Design the plate that carries the supply plug and four brake-release buttons on the back of a robot's pedestal. Measure from the plug's centre, y upward.

The pedestal wall is 3 mm thick and has an 82 x 70 mm window centred on y = 13, with M3 threads at x = ±48, y = -23 and 49. The wall's flat runs from y = -36 to 61.

The plug housing has an 80 x 43 mm flange, 4.5 mm holes on 70 x 32 mm, and a 44 x 27 mm body that reaches inside. Its M4 nuts sit behind the plate. The buttons have M12 threads, 15 mm bezels and nuts 14 mm across flats. A person must be able to press each one alone with the plug in place.

Take 100 N of pull on the plug. Dry workshop; 100 a year.

Everything here lies in one plane, so a flat laser-cut plate does it, in 5052-H32 and 3 mm thick. At 108 x 86 mm it overlaps the window by 13 mm at the sides and 8 mm above and below.

The weakest section runs upright through the plug's opening and a button hole, where 38.8 mm of the height is left. With 100 N in the middle of the 96 mm between the left and right screws, the stress is at most 2,400 / 58.2 = 41 MPa, which is low for this alloy.

The opening is 52 x 35 mm, 4 mm clear of the plug's body on each side. The buttons sit in a row at y = 36, 20 mm apart. Their bezels stay 7 mm above the plug's flange and 5 mm from each other. At that height their nuts also fit inside the window, as do the plug's. The button holes are 12.2 mm, and four 3.4 mm holes take the wall's screws.

The model, in CadQuery:

```python
"""Connector panel."""

import cadquery as cq

PLUG_HOLES = (70, 32)
PLUG_WINDOW = (52, 35)
PANEL = (108, 86, 3)
PANEL_UP = 13
PANEL_HOLES = (96, 72)
RELEASE, RELEASE_PITCH, RELEASE_UP = (12, 16, 5), 20, 36  # brake release buttons above the plug: thread, length of body and of tags
CLEARANCE = {3: 3.4, 4: 4.5, 5: 5.5, 6: 6.6}

window = cq.Workplane("XY").box(*PLUG_WINDOW, PANEL[2], centered=(True, True, False)).edges("|Z").fillet(2)

panel = (
    cq.Workplane("XY")
    .center(0, PANEL_UP)
    .box(*PANEL, centered=(True, True, False))
    .edges("|Z")
    .fillet(4)
    .cut(window)
)

top = cq.Workplane("XY", origin=(0, 0, PANEL[2]))
panel = (
    panel
    .copyWorkplane(top.center(0, PANEL_UP))
    .rarray(*PANEL_HOLES, 2, 2)
    .hole(CLEARANCE[3])
    .copyWorkplane(top.center(0, RELEASE_UP))
    .rarray(RELEASE_PITCH, 1, 4, 1)
    .hole(RELEASE[0] + 0.2)
    .copyWorkplane(cq.Workplane("XY", origin=(0, 0, PANEL[2])))
    .rarray(*PLUG_HOLES, 2, 2)
    .hole(CLEARANCE[4])
)

result = panel
```
